Needed: 300 pinions a year for the slewing drive of a heavy robot. Each rides on a servo motor's shaft and enters the housing with the motor. Depths are measured from the motor's flange face.
- Motor shaft: 35 mm diameter from 8 to 65 mm deep, with a shoulder at 8, an M8 thread in its end, and a 10 × 8 × 45 key centred at 38.
- Wheel: module 2.5, 92 teeth, 20°, from 50 to 76 mm deep, on an axis 150 mm away.
- Pocket: 100 mm across and 82 mm deep, open toward the wheel.
- Peak torque 73 N m in either direction, at up to 3,350 rpm, in grease.
- It must not creep along the shaft.

The shaft ends short of the wheel's far side, so the pinion has to reach past it. It hangs from a 56 mm hub that rests on the motor's shoulder, and its teeth run from 48 to 78 mm, 2 mm beyond the wheel at each end.

The centre distance gives 28 teeth and 75 mm over the tips, which passes the pocket's 100. Tooth force is 73 / 0.035 = 2.1 kN, about 92 MPa in the root. The pinion meets each load more often than the wheel, so it is 16MnCr5, hobbed and case-hardened, with teeth 0.12 mm thin.

A keyway carries the torque at about 40 MPa on the key. The free end is bored to 46 mm, 12.5 deep, so that an end washer and M8 screw lie inside the pinion. About 9 mm of steel remains under the teeth there.

The part in CadQuery (millimetres):

```python
"""J1 pinion."""

import math
import cadquery as cq

LEAD_IN = 0.5
SPUR_THINNING = 0.12

MODULE, TEETH = 2.5, 28
FACE = (-78, -48)
TIP = MODULE * (TEETH + 2)
HUB = 56
MOTOR_COLLAR = 8  # the shaft's shoulder stands this far out of the flange
SHAFT = 35
RECESS, RECESS_END = 46, -65.5
KEY_WIDTH, KEY_HEIGHT, KEY_SUNK = 10, 8, 5  # DIN 6885


def polar(radius, angle):
    return radius * math.cos(math.radians(angle)), radius * math.sin(math.radians(angle))


def flank(module, teeth, backlash, angle=20, rises=(-1.25, 0, 1)):
    """Points (radius, half angle) up one involute flank, so many modules above the pitch circle."""
    pitch = module * teeth / 2
    base = pitch * math.cos(math.radians(angle))

    def rolled(r):
        pressure = math.acos(min(base / r, 1))
        return math.tan(pressure) - pressure

    half = (math.pi * module / 2 - backlash) / (2 * pitch) + rolled(pitch)
    return [(r, math.degrees(half - rolled(r))) for r in (pitch + rise * module for rise in rises)]


def tooth_gap(side, teeth, start, end, root):
    """The gap between flanks that are arcs, and run on straight to the root."""
    step = 360 / teeth
    near, far = [polar(r, a) for r, a in side], [polar(r, step - a) for r, a in side]
    return (
        cq.Workplane("XY", origin=(0, 0, start))
        .moveTo(*near[0])
        .threePointArc(near[1], near[2])
        .lineTo(*polar(side[-1][0] + 1, step / 2))
        .lineTo(*far[2])
        .threePointArc(far[1], far[0])
        .lineTo(*polar(root[0], step - root[1]))
        .lineTo(*polar(*root))
        .close()
        .extrude(end - start)
    )


# The half section as (r, z), with a lead-in chamfer on each square outer edge
bottom, shoulder = FACE
top = -MOTOR_COLLAR
section = [
    (TIP / 2 - LEAD_IN, bottom),
    (TIP / 2, bottom + LEAD_IN),
    (TIP / 2, shoulder - LEAD_IN),
    (TIP / 2 - LEAD_IN, shoulder),
    (HUB / 2, shoulder),
    (HUB / 2, top - LEAD_IN),
    (HUB / 2 - LEAD_IN, top),
    (SHAFT / 2 + LEAD_IN, top),
    (SHAFT / 2, top - LEAD_IN),
    (SHAFT / 2, RECESS_END + LEAD_IN),
    (SHAFT / 2 + LEAD_IN, RECESS_END),
    (RECESS / 2, RECESS_END),
    (RECESS / 2, bottom + LEAD_IN),
    (RECESS / 2 + LEAD_IN, bottom),
]
wheel = cq.Workplane("XZ").polyline(section).close().revolve(360, (0, 0, 0), (0, 1, 0))

# Keyway on the +x side
roof = SHAFT / 2 - KEY_SUNK + KEY_HEIGHT + 0.3
keyway = cq.Workplane("XY", origin=(roof / 2, 0, bottom)).rect(roof, KEY_WIDTH).extrude(top - bottom)
wheel = wheel.cut(keyway)

# Teeth
root, *side = flank(MODULE, TEETH, SPUR_THINNING, rises=(-1.25, -0.7, 0.1, 1))
gap = tooth_gap(side, TEETH, *FACE, root)
gaps = [gap.rotate((0, 0, 0), (0, 0, 1), 360 * k / TEETH).val() for k in range(TEETH)]
wheel = wheel.cut(cq.Workplane(obj=cq.Compound.makeCompound(gaps)))

result = wheel
```
